The left wing's last panel before the winglet carries the aileron, its servo and a navigation lamp. Coordinates in mm: x forward from the axis of the main spar (which ends inboard, at y 328), y left from the aircraft's centre, z up from the ground.

Panel ends: y 620 (chord x 53 to −113, 11.8% thick) and y 972 (39 to −91, 11%). Both neighbours are shells with 0.9 skins. The winglet, glued on at y 972, has a 3 mm hole on the aileron's hinge line, open to the outside.

Two carbon tubes come from inboard on a line from (12.6, 620) to (7.5, 823): one of 16 diameter ending at y 665, and inside it one of 13.9 ending at y 823. A 6 mm cable tube ends at y 645.

The aileron is 340 long, hinged on a 2 mm wire through (−73, 626) and (−58, 966), with a 6.6 wide notch 190 from its inboard end. The wire must be replaceable. The servo is 8 thick, its shaft 34 ahead of the hinge. The lamp, 12 × 34, faces down at (24, 930).

Bending: 13 N m at y 620, 3.5 N m at y 823. 80 a year.

Inboard the tubes carry the bending; beyond y 823 the skin is alone. There 3.5 N m acts on skins about 12 mm apart and 100 mm wide, so 0.9 mm of PA12 sees 3,500 / (12 × 90) = 3.2 MPa. That lets me sinter a thin shell with 1.2 mm ribs. A 4 mm web along the tubes bonds them to both skins.

The aileron sits in a cove with 0.7 mm of gap. Its wire runs in bores reamed to 2.05 mm at the panel's ends, and a knuckle in the aileron's notch holds the middle. A set screw locks the wire, and the bore runs out through the outboard end, so the wire can be drawn without cutting the wing.

The servo goes in from below, into a 42 × 44 mm bay with a ledge for its cover, and screws to two bosses with M2 inserts. A 5 mm duct leads the lamp's wires from the bay along the wing, so none shows outside. Hollow spigots at both ends, 7.5 mm long, enter the neighbouring skins and give the glue its area.

The part in CadQuery (millimetres):

```python
"""Left outer wing."""

import math
import cadquery as cq

FAR = 1500  # beyond every piece
LAP, BOND = 8, 0.15  # length and glue line of a lap
INCIDENCE, CAMBER = 2.9, 0.025
ROOT_Y = 120
OUTER_Y = 620
WINGLET_Y = 972
TIP_Y = 980
WING = {ROOT_Y: (72, -145, 239, 0.13), TIP_Y: (39, -90, 230, 0.11)}  # leading edge, trailing edge, height at the spar, thickness
SKIN, RIB, EDGE = 0.9, 1.2, 0.9  # skin, ribs and trailing edge of the flying surfaces
SLIP, REAMED = 2 * BOND, 0.05  # play across a sleeve as sintered, in which a tube is bonded, and across a reamed one
SPAR_LINE = ((25, 132), (7.5, 823))  # in plan
OUTER_SPAR, TIP_SPAR = (16, SPAR_LINE[0][1], 665), (13.9, 575, SPAR_LINE[1][1])
SPAR_WEB = 4
CONDUIT, CONDUIT_OFFSET = (6, 175, 645), (-50, 0, -1.5)  # from the root plug to the servo bay, beside the spar
LAMP_DUCT, LAMP_DUCT_D = ((-24, 726), (14, 908)), 5  # from the servo bay to the lamp
WING_RIBS = (185, 251, 290, 331, 440, 500, 560, 640, 730, 820, 885, 956)
RIB_HOLE = 0.62
LOOM_WAY = 16
LAMP_AT = (24, 930, 228)
LAMP = (12, 34)
LAMP_SCREW = (0, 10, -3)
AILERON_HINGE = ((-73, 626), (-58, 966))
SURFACE_LONG, HORN_AT, KNUCKLE_AT, HINGE_GAP, HINGE_D = 340, 82, 190, 0.7, 2
HINGE_LOCK = -HORN_AT - 3.3
LOCK_DEEP = 4.4
LINK = 34
SERVO_T = 8
SERVO_LUGS = [(12.5, -17), (43.5, -17)]
SERVO_TIP_ROOM = 1  # behind the servo's inserts, which end close under the skin
BAY_X, BAY_Y, BAY_CORNER = (8, 50), (-36, 8), 5
METRIC = {2: (3.8, 2, 1.5, 2.4, 3), 2.5: (4.5, 2.5, 2, 2.9, 4), 3: (5.5, 3, 2.5, 3.4, 4), 4: (7, 4, 3, 4.5, 6)}


def block(xs, ys, zs):
    """A box between the given limits."""
    low = tuple(min(v) for v in (xs, ys, zs))
    return cq.Workplane("XY", origin=low).box(*(abs(v[1] - v[0]) for v in (xs, ys, zs)), centered=False)


def rod(start, end, d):
    """A round boss or hole from one point to another."""
    start = cq.Vector(start)
    way = cq.Vector(end) - start
    return cq.Workplane(cq.Plane(origin=start, normal=way)).circle(d / 2).extrude(way.Length)


def insert_hole(at, way, m, room=1.5):
    """Seat of a heat-set insert, with room for the screw's tip."""
    return rod(at, cq.Vector(at) + cq.Vector(way) * (METRIC[m][4] + room), m + 1)


def between(a, b, t):
    return [u + (v - u) * t for u, v in zip(a, b)]


def half_thickness(u, chord, thick):
    """NACA four-digit thickness at the share u of the chord, with a blunt trailing edge."""
    return 5 * thick * chord * (0.2969 * math.sqrt(u) - 0.126 * u - 0.3516 * u ** 2 + 0.2843 * u ** 3 - 0.1036 * u ** 4) + u * EDGE / 2


def mean_line(x, lead, trail):
    """Height of the mean line at x over its height at the spar."""
    arch = lambda at: 4 * CAMBER * (lead - at) * (at - trail) / (lead - trail)
    return arch(x) - arch(0) + x * math.tan(math.radians(INCIDENCE))


def aerofoil(lead, trail, thick, inset=0.0):
    """A section in the XZ plane; with inset, the room inside a skin that thick."""
    chord = lead - trail
    last = max(k / 500 for k in range(150, 501) if half_thickness(k / 500, chord, thick) >= inset + 0.4)
    nose = lead - 1.3 * inset
    faces = []
    for up in (1, -1):
        points = [cq.Vector(nose, 0, mean_line(nose, lead, trail))]
        for k in range(1, 9):
            u = last * (k / 8) ** 2 + 1.3 * inset / chord * (1 - k / 8)
            slope = math.atan((half_thickness(u + 0.001, chord, thick) - half_thickness(u, chord, thick)) / (0.001 * chord))
            x = lead - u * chord - inset * math.sin(slope)
            points.append(cq.Vector(x, 0, mean_line(x, lead, trail) + up * (half_thickness(u, chord, thick) - inset * math.cos(slope))))
        faces.append(points)
    outline = faces[0][::-1] + faces[1][1:]
    return cq.Wire.assembleEdges([
        cq.Edge.makeSpline(outline, parameters=[float(k) for k in range(17)]),
        cq.Edge.makeLine(outline[-1], outline[0]),
    ])


def wing_row(y):
    return between(WING[ROOT_Y], WING[TIP_Y], (y - ROOT_Y) / (TIP_Y - ROOT_Y))


def wing_point(x, y, face=0):
    """A point on the wing's mean surface, or on its upper (1) or lower (-1) skin."""
    lead, trail, z, thick = wing_row(y)
    return cq.Vector(x, y, z + mean_line(x, lead, trail) + face * half_thickness((lead - x) / (lead - trail), lead - trail, thick))


def wing_section(y, lead, trail, z, thick, inset=0.0):
    return aerofoil(lead, trail, thick, inset).moved(cq.Location(cq.Vector(0, y, z)))


def wing(y0, y1, inset=0.0):
    return cq.Workplane(obj=cq.Solid.makeLoft([wing_section(y, *wing_row(y), inset) for y in (y0, y1)], True))


def hinge_frame(point, line):
    """In the wing's coordinates."""
    a, b = (point(*end) for end in line)
    along = (b - a).normalized()
    x, y = between(*line, HORN_AT / SURFACE_LONG)
    up = (point(x + LINK, y) - point(x, y)).cross(along)
    return cq.Location(cq.Plane(origin=a + along * HORN_AT, xDir=along.cross(up), normal=up))


def surface_ends(point, line):
    """For both ends of a control surface, in its hinge frame: y and the nose's radius."""
    return [(at, (point(x, y, 1) - point(x, y)).z) for at, (x, y) in zip((-HORN_AT, SURFACE_LONG - HORN_AT), line)]


AILERON = surface_ends(wing_point, AILERON_HINGE)
KNUCKLE_Y, HINGE_ROD = KNUCKLE_AT - HORN_AT, (-HORN_AT - 5, SURFACE_LONG - HORN_AT + 5)


def cove(ends, wall=0.0, end_wall=0.0):
    """The cut-out for a control surface."""
    (y0, r0), (y1, r1) = ends
    y0, y1 = y0 - HINGE_GAP - end_wall, y1 + HINGE_GAP + end_wall
    corners = [(r0 + HINGE_GAP + wall, y0), (r1 + HINGE_GAP + wall, y1), (-60, y1), (-60, y0)]
    return cq.Workplane("XY", origin=(0, 0, -20)).polyline(corners).close().extrude(40)


def hinge_walls(ends):
    """Taken from a panel's room: the wall round the cove, the rim of the servo bay and the servo's bosses."""
    walls = cove(ends, 1.5, 8).union(
        block((BAY_X[0] - 3, BAY_X[1] + RIB), (BAY_Y[0] - RIB, BAY_Y[1] + RIB), (-20, -SERVO_T / 2 + 1.5))
    )
    for x, y in SERVO_LUGS:
        walls = walls.union(rod((x, y, 0.75), (x, y, 20), 6.5))
    return walls


def servo_bay(inset, z):
    """The bay's rounded outline, cut downwards from z."""
    return (
        cq.Workplane("XY", origin=(sum(BAY_X) / 2, sum(BAY_Y) / 2, z - 20))
        .box(*(b - a - 2 * inset for a, b in (BAY_X, BAY_Y)), 20, centered=(True, True, False))
        .edges("|Z")
        .fillet(BAY_CORNER - inset)
    )


def hinge_cuts(panel, ends, hinge):
    """The cove with its middle knuckle, the hinge's bore, reamed where it opens to the outside, and the servo bay."""
    knuckle = rod((0, KNUCKLE_Y - 3, 0), (0, KNUCKLE_Y + 3, 0), 5.4).union(
        block((0, 6), (KNUCKLE_Y - 3, KNUCKLE_Y + 3), (-2, 2))
    )
    panel = panel.cut(cove(ends).val().moved(hinge)).union(knuckle.val().moved(hinge))
    cuts = [
        rod((0, HINGE_ROD[0] - 12, 0), (0, HINGE_ROD[1] + 12, 0), HINGE_D + REAMED),
        rod((0, 0, 0), (0, KNUCKLE_Y + 4, 0), HINGE_D + SLIP),
        servo_bay(0, -SERVO_T / 2),
        servo_bay(RIB, -2),
        *(insert_hole((x, y, 0.75), (0, 0, 1), 2, SERVO_TIP_ROOM) for x, y in SERVO_LUGS),
        rod((0, HINGE_LOCK, METRIC[2][4] - LOCK_DEEP), (0, HINGE_LOCK, -10), 3),  # seat of the set screw's insert
        rod((0, HINGE_LOCK, 0), (0, HINGE_LOCK, -10), 2.1),
    ]
    for tool in cuts:
        panel = panel.cut(tool.val().moved(hinge))
    return panel


def spar_point(y, offset=(0, 0, 0)):
    a, b = (wing_point(*end) for end in SPAR_LINE)
    return a + (b - a) * ((y - a.y) / (b.y - a.y)) + cq.Vector(offset)


def loom_point(y):
    return wing_point(round(spar_point(y, CONDUIT_OFFSET).x) - LOOM_WAY, y)


def rib_hole(y):
    lead, trail, _, thick = wing_row(y)
    return round(0.42 * thick * (lead - trail))


def wing_rib(y):
    """Taken from a panel's room: a rib that holds the conduit and is open to every cell."""
    rib = cq.Workplane("XY", origin=(0, y, spar_point(y).z)).box(400, RIB, 60)
    holes = [
        (wing_point(round(RIB_HOLE * wing_row(y)[0]), y), rib_hole(y)),
        (spar_point(y, CONDUIT_OFFSET), CONDUIT[0] + SLIP),
    ]
    if y < CONDUIT[2]:
        holes.append((loom_point(y), rib_hole(y)))
    for at, d in holes:
        rib = rib.cut(rod((at.x, y - RIB, at.z), (at.x, y + RIB, at.z), d))
    return rib


def spar_web(y0, y1):
    """Taken from a panel's room: the web by which the spar is bonded to both skins."""
    corners = [(spar_point(y).x + way * SPAR_WEB / 2, y) for y, way in ((y0, -1), (y0, 1), (y1, 1), (y1, -1))]
    return cq.Workplane("XY", origin=(0, 0, 200)).polyline(corners).close().extrude(70)


def spar_bore(d, y0, y1):
    return rod(spar_point(y0), spar_point(y1 + SLIP), d + SLIP)


def wing_lap(panel, y, way):
    """The hollow spigot that reaches from a panel's closed end into the next panel."""
    spigot = wing(*sorted((y - way, y + way * (LAP - 0.5))), SKIN + BOND)
    hollow = wing(*sorted((y - 4 * way, y + way * LAP)), 2 * SKIN + 0.3).intersect(
        block((0.5 * wing_row(y)[1], FAR), (-FAR, FAR), (-FAR, FAR))
    )
    return panel.union(spigot).cut(hollow)


hinge = hinge_frame(wing_point, AILERON_HINGE)
duct = [wing_point(*end) for end in LAMP_DUCT]

room = wing(OUTER_Y + 2, WINGLET_Y - 2, SKIN)
for rib_y in WING_RIBS:
    if OUTER_Y < rib_y < WINGLET_Y:
        room = room.cut(wing_rib(rib_y))
room = (
    room.cut(spar_web(OUTER_Y, TIP_SPAR[2] - 3) if False else spar_web(OUTER_Y, TIP_SPAR[2] - 3))
    .cut(rod(*duct, LAMP_DUCT_D + 2 * SKIN))
    .cut(hinge_walls(AILERON).val().moved(hinge))
    .cut(block(*((-v / 2 - RIB, v / 2 + RIB) for v in LAMP), (-10, RIB)).translate(LAMP_AT))
    .cut(rod(LAMP_SCREW, cq.Vector(LAMP_SCREW) + cq.Vector(0, 0, 20), 6.5).translate(LAMP_AT))
)

panel = wing(OUTER_Y, WINGLET_Y).cut(room)
panel = wing_lap(panel, OUTER_Y, -1)
panel = wing_lap(panel, WINGLET_Y, 1)
panel = panel.cut(spar_bore(*OUTER_SPAR)).cut(spar_bore(*TIP_SPAR)).cut(rod(*duct, LAMP_DUCT_D))
panel = hinge_cuts(panel, AILERON, hinge)
panel = (
    panel.cut(cq.Workplane("XY", origin=LAMP_AT).slot2D(LAMP[1] + 0.3, LAMP[0] + 0.3, 90).extrude(-10))
    .cut(block((-3.5, 3.5), (-15, 4), (0, 2)).translate(LAMP_AT))
    .cut(insert_hole((*LAMP_SCREW[:2], 0), (0, 0, 1), 2).translate(LAMP_AT))
)

result = panel
```
